The lowest deck of a display cabinet, welded into a steel base frame. It carries 210 N of goods. Zero is the middle of the base, at the top of its rails.

- Front and rear rails are 40 mm square, with inner faces 175 mm from the middle.
- Posts leave 920 mm between them.
- End angles at left and right have their flat legs at zero height, from 430 to 460 mm out.
- Behind, the back panel is at 215 mm. Two stiles stand in front of it, from 200 mm back and 425 mm out. A 25 mm wide upright stands in the middle.
- Three ribs, 348 mm long and 23.2 mm high, are welded below. Their rear ends meet the rear rail; their front ends need holding.

We make 1,000 a year.

The frame holds this deck on all sides and ribs cross it, so 0.8 mm DC01 is enough. The deck is 919 mm wide, leaving 0.5 mm at each post, and lies on the end angles and the rear rail.

The front edge turns down against the front rail's inner face, where it can be stitch welded out of sight. It then returns 20 mm inward. That makes a pocket 23.4 mm high, which holds the front ends of the 23.2 mm ribs.

The rear edge rises 26 mm as a kerb and turns back to 1 mm from the back panel. Both folds are 846 mm long. That clears the end angles in front by 7 mm a side, and the stiles behind by 2 mm. A 29 mm notch in the kerb lets the upright through.

Laser cutting and a press brake make it; the returned edge needs a gooseneck punch. It is coated with the base.

CAD program (CadQuery, mm):

```python
"""Floor panel. Welded into the base: its front edge is folded down behind the sill, its rear edge up into a kerb between the back stiles."""

import cadquery as cq

WIDTH = 1000
DEPTH = 440
OVERHANG = 5
POST_W = 35
RAIL = 40
STILE, STILE_T, UPRIGHT_W = 35, 15, 25
WALL = 1  # here, the gap between the kerb and the back panel
DECK = 0.8
CUT_SHORT = 1
X_OUT, Y_OUT = WIDTH / 2 - OVERHANG, DEPTH / 2 - OVERHANG
X_IN = X_OUT - POST_W
Y_END = Y_OUT - RAIL
Y_STILE = Y_OUT - STILE_T / 2
SHELF_H = 25
KERB_H, KERB_Y = 26, 198
RETURN = 20
GAP = 4


front, low = DECK - Y_END, 2 * DECK - SHELF_H
corners = [(RETURN - Y_END, low), (front, low), (front, 0), (KERB_Y, 0), (KERB_Y, KERB_H), (Y_OUT - WALL, KERB_H)]
offset = [
    (RETURN - Y_END, low - DECK),
    (front - DECK, low - DECK),
    (front - DECK, DECK),
    (KERB_Y - DECK, DECK),
    (KERB_Y - DECK, KERB_H + DECK),
    (Y_OUT - WALL, KERB_H + DECK),
]
inside = [corners[1], corners[2], offset[3], corners[4]]
outside = [offset[1], offset[2], corners[3], offset[4]]

panel = (
    cq.Workplane("YZ")
    .polyline(corners + offset[::-1])
    .close()
    .extrude((2 * (X_IN - STILE) - GAP) / 2, both=True)
)

# bent at an inside radius of one thickness
for bends, radius in ((inside, DECK), (outside, 2 * DECK)):
    for y, z in bends:
        panel = panel.edges(cq.selectors.NearestToPointSelector((0, y, z))).fillet(radius)

deck = (
    cq.Workplane("XY")
    .box(2 * X_IN - CUT_SHORT, KERB_Y - front - 3 * DECK, DECK, centered=(True, False, False))
    .translate((0, front + DECK, 0))
)
notch = (
    cq.Workplane("XY")
    .box(UPRIGHT_W + GAP, RAIL, KERB_H, centered=(True, True, False))
    .translate((0, Y_STILE, KERB_H - 2 * DECK))
)

result = panel.union(deck).cut(notch)
```
